This rigid internal gear is the driven member of a strain wave reducer and passes its torque to the robot link. The datum is the front face of the bearing's inner ring, on which it seats.

- Flexible gear: 200 teeth, module 0.3, about 61.9 mm over the tips when round. Its rim is lifted 0.3 mm at two opposite places. Its teeth reach from 5.1 mm in front of the datum to 4 mm behind it. Ratio 101, with the flexible gear held.
- Inner ring: 67 mm bore, 85 mm outside, sixteen M4 and four M3 threads on 78 mm, each M3 midway between two M4.
- Front plate: seats 8 mm in front of the datum, with a 66.98 mm spigot 2.3 mm long.
- Shock torque: 251 N m.
- Play at the output under 1 arcmin.
- Grease must not leak at either face.
- 2,000 a year.

A ratio of 101 with the flexible gear held asks for 202 teeth. Cutting them one by one would be slow at this volume, so the ring is turned from ductile iron and a broach cuts all of them in one pass.

The teeth are 10 mm long and overlap the flexible gear's at both ends. They end in a 67 mm recess, wider than their roots, so the broach runs clear. The same recess centres the front plate. The gaps are sized for the rim as lifted by the oval, which keeps play small. Each flank falls back 0.045 mm near its tip, so loaded teeth don't meet head on.

A 66.98 mm spigot centres the gear in the inner ring. Plain holes pass the M4 bolts and M3 screws, so the bolts clamp the gear between plate and ring and friction carries the torque.

An O-ring groove in each face, from 68.5 to 71.5 mm, lies inside the bolt holes with 1 mm of metal between.

The model, in CadQuery:

```python
"""Hollow 25 circular spline. The brief's datum, the front face of the bearing's inner ring, lies at z = 1; the front plate lies toward +z."""

import math
import cadquery as cq

EDGE = 0.3  # usual chamfer
FIT = 0.02  # play of a pilot in its H7 bore
CLEARANCE = {2: 2.4, 2.5: 2.9, 3: 3.4, 4: 4.5, 5: 5.5, 6: 6.6}  # ISO 273
GROOVE_W = 1.5
GROOVE_DEPTH = 0.8
PRESSURE_ANGLE = 25
TOOTH_DEPTH, ROOT_CLEARANCE, TOOTH_THINNING, BACKLASH = 1.35, 0.1, 0.3, 0.005  # in modules
TIP_GAP = 0.01  # between the tips of the relaxed gears
TIP_RELIEF, TIP_RAMP = 0.15, 0.3  # in modules: each flank of a rigid gear falls back so far over this height at its tip, so that loaded teeth enter clear


class Gearing:
    """Flexspline and rigid gear of one frame size."""

    def __init__(self, teeth, module, bore, rim):
        self.teeth = teeth  # the rigid gear has two more
        self.module = module
        self.bore = bore  # of the flexspline, a sliding fit on the wave bearing
        self.rim = rim  # metal under the teeth
        self.rise = self.module  # of the oval above its mean radius
        self.root_d = self.bore + 2 * self.rim
        self.tip_d = self.root_d + 2 * round(TOOTH_DEPTH * self.module, 2)
        self.flank_d = self.tip_d - 2 * self.rise  # the rigid gear's tips reach down to it
        self.ring_tip_d = self.tip_d + 2 * TIP_GAP
        self.ring_root_d = self.tip_d + 2 * round(self.rise + ROOT_CLEARANCE * self.module, 2)
        self.shift = (self.root_d / self.module - self.teeth + 2.5) / 2

    def tooth(self, d):
        """Thickness of a flexspline tooth at diameter d, over the balls. Its flank is the involute's chord."""
        foot, head = self.involute_tooth(self.flank_d), self.involute_tooth(self.tip_d)
        return foot + (head - foot) * (d - self.flank_d) / (self.tip_d - self.flank_d)

    def involute_tooth(self, d):
        involute = lambda a: math.tan(a) - a
        angle, pitch_d = math.radians(PRESSURE_ANGLE), self.module * self.teeth
        at_pitch = self.module * (math.pi / 2 + 2 * self.shift * math.tan(angle) - TOOTH_THINNING)
        return d * (at_pitch / pitch_d + involute(angle) - involute(math.acos(pitch_d * math.cos(angle) / d)))


class HOLLOW:
    """Hollow unit, size 25, 101 : 1 with the hat held. z = 0 is the outer ring's face; the output lies toward +z."""

    track_d, track_gap = 86.5, 1.5
    inner_bore, inner_z = 67, 1
    out_circle, out_count, out_screw = 78, 16, 4
    spline_z = 9
    teeth_z, recess_z, spline_groove_d = -3.5, 6.5, 68.5
    join_count, join_screw = 4, 3
    gear = Gearing(teeth=200, module=0.3, bore=60, rim=0.55)


def toothed(count, flank):
    """Corners of a wheel of teeth, with a gap on +x. flank: a tooth's diameters and widths, from foot to head."""
    tooth = [(d, -w) for d, w in flank] + flank[::-1]
    return [(d / 2 * math.cos(a), d / 2 * math.sin(a)) for k in range(count) for d, w in tooth for a in [math.tau * (k + 0.5) / count + w / d]]


def ring_gaps(g):
    """The rigid gear's opening. A gap is the flexspline's tooth, lifted by the cam's rise, and flares at its entry."""
    width = lambda d: g.tooth(d - 2 * g.rise) + BACKLASH * g.module
    entry_w, ramp_d = width(g.ring_tip_d) + 2 * TIP_RELIEF * g.module, g.ring_tip_d + 2 * TIP_RAMP * g.module
    return toothed(g.teeth + 2, [(g.ring_tip_d, entry_w), (ramp_d, width(ramp_d)), (g.ring_root_d, width(g.ring_root_d))])


def hollow_spline_outline(u=HOLLOW):
    """Half section as (radius, z), with its chamfers."""
    tip_r, outer_r = u.gear.ring_tip_d / 2, (u.track_d - u.track_gap) / 2
    spigot_r, bore_r = (u.inner_bore - FIT) / 2, u.inner_bore / 2
    return [
        (tip_r, u.teeth_z + 0.1), (tip_r + 0.1, u.teeth_z),
        (spigot_r - EDGE, u.teeth_z), (spigot_r, u.teeth_z + EDGE),
        (spigot_r, u.inner_z),
        (outer_r - EDGE, u.inner_z), (outer_r, u.inner_z + EDGE),
        (outer_r, u.spline_z - EDGE), (outer_r - EDGE, u.spline_z),
        (bore_r + EDGE, u.spline_z), (bore_r, u.spline_z - EDGE),
        (bore_r, u.recess_z),
        (tip_r + 0.1, u.recess_z), (tip_r, u.recess_z - 0.1),
    ]


u = HOLLOW
front = cq.Workplane("XY", origin=(0, 0, u.spline_z))
back = cq.Workplane("XY", origin=(0, 0, u.inner_z))

spline = cq.Workplane("XZ").polyline(hollow_spline_outline()).close().revolve(360, (0, 0, 0), (0, 1, 0))

# O-ring grooves
groove_r = u.spline_groove_d / 2
spline = spline.copyWorkplane(front).circle(groove_r + GROOVE_W).circle(groove_r).cutBlind(-GROOVE_DEPTH)
spline = spline.copyWorkplane(back).circle(groove_r + GROOVE_W).circle(groove_r).cutBlind(GROOVE_DEPTH)

# output holes
link_d = CLEARANCE[u.out_screw]
spline = (
    spline.copyWorkplane(front)
    .polarArray(u.out_circle / 2, 0, 360, u.out_count)
    .cskHole(link_d, link_d + 2 * 0.1, 90)
)

# front screw holes
join_d = CLEARANCE[u.join_screw]
spline = (
    spline.copyWorkplane(front)
    .polarArray(u.out_circle / 2, 180 / u.out_count, 360, u.join_count)
    .cskHole(join_d, join_d + 2 * 0.2, 90)
)

# teeth
ring_teeth = (
    cq.Workplane("XY", origin=(0, 0, u.teeth_z))
    .polyline(ring_gaps(u.gear))
    .close()
    .extrude(u.recess_z - u.teeth_z)
)
result = spline.cut(ring_teeth)
```
